Two posts rise from a rail trolley and carry a clearance scanner. This part joins the posts' tops and gives the scanner's support a flat seat.

Positions are measured sideways from the middle between the posts.
- Posts: 45 × 45 mm slotted profile, centred at ±137.5 mm, cut square, with an M12 thread in each core.
- Scanner support: a 20 mm thick upright block standing along the posts' centre line, with M6 threads in its underside at 5 and 105 mm.
- Load: scanner and support weigh 5.3 kg, with their centre 65 mm in front of the posts' centre line; count it double for rail joints.
- The posts' open slots should be covered against rain.
- Six a year.

Everything meets on one level, so a flat plate serves: 8 mm 6061-T6, 330 × 55, laser cut. It stands 5 mm past the posts on every outer side and covers their slots.

The doubled weight is 104 N. Taken at mid-span between the posts it bends the plate by 104 × 0.275 / 4 = 7.2 N·m. Across an M6 hole, 48.4 × 8 mm remains: 14 MPa. The scanner also hangs forward and twists the plate by 104 × 0.065 = 6.8 N·m, about 7 MPa in shear if one side takes it all. The block on top stiffens the plate further, which I leave out.

Two Ø13 holes take the posts' screws. Two Ø6.6 holes take the block's screws from below, so block and plate are joined on the bench before they go onto the posts.

CAD program (FreeCAD, mm):

```python
"""Mast top."""

import FreeCAD as App
import Part
from FreeCAD import Vector

P = 45
POST_X = 137.5
MAST_TOP_T = 8
WEDGE_SCREWS = (5, 105)
CLEAR = {3: 3.4, 4: 4.5, 5: 5.5, 6: 6.6, 8: 9, 12: 13}


def pierce(shape, d, spots):
    """Round holes through the plate."""
    holes = [Part.makeCylinder(d / 2, MAST_TOP_T + 2, Vector(x, y, -1)) for x, y in spots]
    return shape.cut(holes)


length = 2 * POST_X + P + 10
width = P + 10
top = Part.makeBox(length, width, MAST_TOP_T, Vector(-length / 2, -width / 2, 0))
corners = [
    e for e in top.Edges
    if abs(e.BoundBox.ZLength - MAST_TOP_T) < 0.01
]
top = top.makeFillet(3, corners)
top = pierce(top, CLEAR[12], [(s * POST_X, 0) for s in (-1, 1)])
top = pierce(top, CLEAR[6], [(x, 0) for x in WEDGE_SCREWS])

result = top
Part.show(result)
```
